A racing drone often lands on its back, and the cover over its camera takes the ground. Design that cover. Datum: the axis of its two M3 side screws, on the centreplane; y to the rear, z up.

- It straddles two side plates whose outer faces are 31 mm apart. Their top edges run through (−11.9, −6.3), (−6.7, 2.1), (−2.1, 3.7) and (43, −8.9) mm. The screws clamp it against those faces.
- The camera turns about (7, −13.5), from level to 35 degrees up. Its lens is 14.8 mm across, has its axis 1.5 mm below that point when level and reaches 24.5 mm ahead of it, and must look out freely.
- A video transmitter lies between the plates from y = 25 rearward and may stay uncovered.
- The camera's two screws, on the axis about which it turns, stand 2.1 mm proud of the plates' outer faces. A cable tie with a 3.8 mm head goes round each plate's top edge at y = 37.6 and carries an aerial. The cover must leave both free.

The craft weighs about 240 g with its battery. The cover is the part that buyers see first, so it should be coloured. 3,000 a year.

Hard ground calls for metal, and the shape is a thin shell with a sloping roof, so it is die-cast in A380 with a 1.3 mm wall and painted.

The choice that matters is how the die opens: 30 degrees forward of upright. The arch over the lens, 26.4 mm wide, runs in that same direction, so the die forms it without a slide. It clears the lens at both ends of the tilt. The cheeks have 0.7 degrees of draft.

Drafted, painted cheeks would bear unevenly on the side plates. Each therefore has a raised pad inside, 7 mm wide, from the screw up to the roof. The pads stand 0.08 mm clear of the plates, which the paint takes up, and ramps lead the plates in. The 3.2 mm screw holes lie across the die's direction, so they are drilled.

In the middle, the roof stops ahead of the transmitter, which saves weight. Its creases are rounded by 1.5 mm.

CAD program (CadQuery, mm):

```python
"""Hood, turned nose up by 30 degrees so that the die opens along z. The screws' axis passes through y = 15.3, z = 53.2.
The side views and the notch are given upright, with that axis at HOOD_SCREW."""

import cadquery as cq
from math import radians, tan

M3_CLEAR = 3.2
BAY_W, SIDE_T = 28, 1.5  # bay for a 28 mm camera
SIDE_X = BAY_W / 2 + SIDE_T
HOOD_SCREW = (-13.3, 53.7)
ROOF_X, CHEEK_X = 9.5, 17
ROOF_LINE = [(-29.3, 29, 0), (-29.3, 44.5, 8), (-21.5, 60.3, 4), (-15, 61.5, 4), (32, 48.2, 0)]
CHEEK_LINE = [(-27.5, 29, 0), (-27.5, 46.5, 8), (-21, 56.3, 4), (-15.5, 58.5, 4), (32, 45.2, 0)]
HOOD_RIM = [(-45, 44.5, 0), (-13.8, 37.7, 2), (-15.2, 48.2, 3), (45, 47.4, 0)]
HOOD_NOTCH = [(8.5, 10), (13, 17.3), (19, 20.8)]  # (x, y)
HOOD_WALL = 1.3
HOOD_CREASE = 1.5
HOOD_COVE = 0.6
HOOD_PAD_W, HOOD_PAD_H, HOOD_PAD_PLAY = 7, 0.2, 0.08  # cast pads bear on the side plates; the play takes the paint
HOOD_X = SIDE_X + HOOD_PAD_H + HOOD_WALL
HOOD_PULL, HOOD_DRAFT = 30, 0.7  # the die opens forward of upright
ARCH_W, ARCH_RISE, ARCH_SPRING, ARCH_EDGE = 26.4, 11, 1.5, 0.5


def rounded(corners):
    """A wire through (u, v, radius) corners."""
    face = cq.Face.makeFromWires(cq.Wire.makePolygon([cq.Vector(u, v, 0) for u, v, _ in corners], close=True))
    for u, v, r in corners:
        if r:
            face = face.fillet2D(r, cq.NearestToPointSelector((u, v, 0)).filter(face.Vertices()))
    return face.outerWire()


def hood_line(x, inset=0):
    """The hood's side view at x, moved inward by inset."""
    share = (abs(x) - ROOF_X) / (CHEEK_X - ROOF_X)
    points = [
        cq.Vector(a[0] + (b[0] - a[0]) * share, a[1] + (b[1] - a[1]) * share, 0)
        for a, b in zip(ROOF_LINE, CHEEK_LINE)
    ]
    inward = [(b - a).normalized().cross(cq.Vector(0, 0, 1)) for a, b in zip(points, points[1:])]
    moved = [
        p + (m + n) * (inset / (1 + m.dot(n)))
        for p, m, n in zip(points, inward[:1] + inward, inward + inward[-1:])
    ]
    return [(p.x, p.y, row[2] and row[2] - inset) for p, row in zip(moved, ROOF_LINE)]


HOOD_FRAME = cq.Location((0, 0, 0), (1, 0, 0), -HOOD_PULL)  # turns the craft's axes so that the die opens along z
HOOD_EYE = (HOOD_FRAME * cq.Location((0, *HOOD_SCREW))).toTuple()[0]


def hood_body(inset):
    """The hood's skin, or with an inset the room under it."""
    half = HOOD_X - 0.96 * inset
    taper = [(half - tan(radians(HOOD_DRAFT)) * (z - HOOD_EYE[2]), z) for z in (0, 90)]
    sections = []
    for x in (-CHEEK_X - 1, -ROOF_X, ROOF_X, CHEEK_X + 1):
        line = hood_line(x, inset)
        side = rounded(line + [(line[-1][0], line[0][1], 0)])
        sections.append(side.moved(HOOD_FRAME * cq.Location(cq.Plane.named("YZ", (x, 0, 0)))))
    cheeks = (
        cq.Workplane("XZ", origin=(0, 80, 0))
        .polyline(taper + [(-x, z) for x, z in reversed(taper)])
        .close()
        .extrude(160)
    )
    body = cq.Workplane(obj=cq.Solid.makeLoft(sections, True)).intersect(cheeks)

    def is_crease(e):
        upright = e.moved(HOOD_FRAME.inverse).positionAt(0.5)
        return (
            abs(e.startPoint().x - e.endPoint().x) < 1
            and upright.z > ROOF_LINE[0][1] + 1
            and upright.y < ROOF_LINE[-1][0] - 1
        )

    creases = [e for e in body.edges().vals() if is_crease(e)]
    return body.newObject(creases).fillet(HOOD_COVE if inset else HOOD_CREASE)


def hood_below():
    """All that lies under the hood's rim."""
    rim = rounded(
        HOOD_RIM + [(120, HOOD_RIM[-1][1], 0), (120, -60, 0), (-120, -60, 0), (-120, HOOD_RIM[0][1], 0)]
    )
    return (
        cq.Workplane("YZ", origin=(-60, 0, 0))
        .placeSketch(cq.Sketch().face(rim))
        .extrude(120)
        .rotate((0, 0, 0), (1, 0, 0), -HOOD_PULL)
    )


def hood_arch():
    return (
        cq.Workplane("XY", origin=(0, ARCH_SPRING, 20))
        .moveTo(-ARCH_W / 2, -20)
        .lineTo(ARCH_W / 2, -20)
        .lineTo(ARCH_W / 2, 0)
        .ellipseArc(ARCH_W / 2, ARCH_RISE, 0, 180)
        .close()
        .extrude(60)
    )


def hood_notch():
    side = [(*HOOD_NOTCH[0], 2), (*HOOD_NOTCH[1], 2), (*HOOD_NOTCH[2], 0), (HOOD_NOTCH[2][0], 40, 0)]
    plan = rounded(side + [(-x, y, r) for x, y, r in reversed(side)])
    return (
        cq.Workplane("XY", origin=(0, 0, 20))
        .placeSketch(cq.Sketch().face(plan))
        .extrude(60)
        .rotate((0, 0, 0), (1, 0, 0), -HOOD_PULL)
    )


def hood_pads():
    """One inside each cheek, from the screw up to the roof, with a ramp all round that leads the side plate in."""
    face = cq.Plane(
        origin=(SIDE_X + HOOD_PAD_PLAY, HOOD_EYE[1], HOOD_EYE[2]),
        xDir=(0, 1, 0),
        normal=(1, 0, tan(radians(HOOD_DRAFT))),
    )
    ramp = 1
    return (
        cq.Workplane(face)
        .center(0, HOOD_PAD_W)
        .slot2D(3 * HOOD_PAD_W, HOOD_PAD_W, 90)
        .workplane(offset=2 * HOOD_PAD_H)
        .slot2D(3 * HOOD_PAD_W + 2 * ramp, HOOD_PAD_W + 2 * ramp, 90)
        .loft(ruled=True)
        .mirror("YZ", union=True)
    )


def hood_outside():
    """The hood before it is hollowed; the edge of the arch over the lens is rounded."""
    below = hood_below()
    closed = hood_body(0).cut(below)
    solid = closed.cut(hood_arch())
    old_edges = closed.edges().vals()

    def is_arch_edge(e):
        if any(e.isSame(old) for old in old_edges):
            return False
        middle = cq.Vertex.makeVertex(*e.positionAt(0.5).toTuple())
        return (
            middle.distance(below.val()) > 0.01
            and abs((e.startPoint() - e.endPoint()).normalized().z) < 0.999
        )

    return solid.newObject([e for e in solid.edges().vals() if is_arch_edge(e)]).fillet(ARCH_EDGE)


drilled = True

hood = (
    hood_outside()
    .cut(hood_body(HOOD_WALL).cut(hood_pads()))
    .cut(hood_notch())
)
if drilled:
    hood = hood.cut(
        cq.Workplane("YZ", origin=(-2 * CHEEK_X, HOOD_EYE[1], HOOD_EYE[2]))
        .circle(M3_CLEAR / 2)
        .extrude(4 * CHEEK_X)
    )

result = hood
```
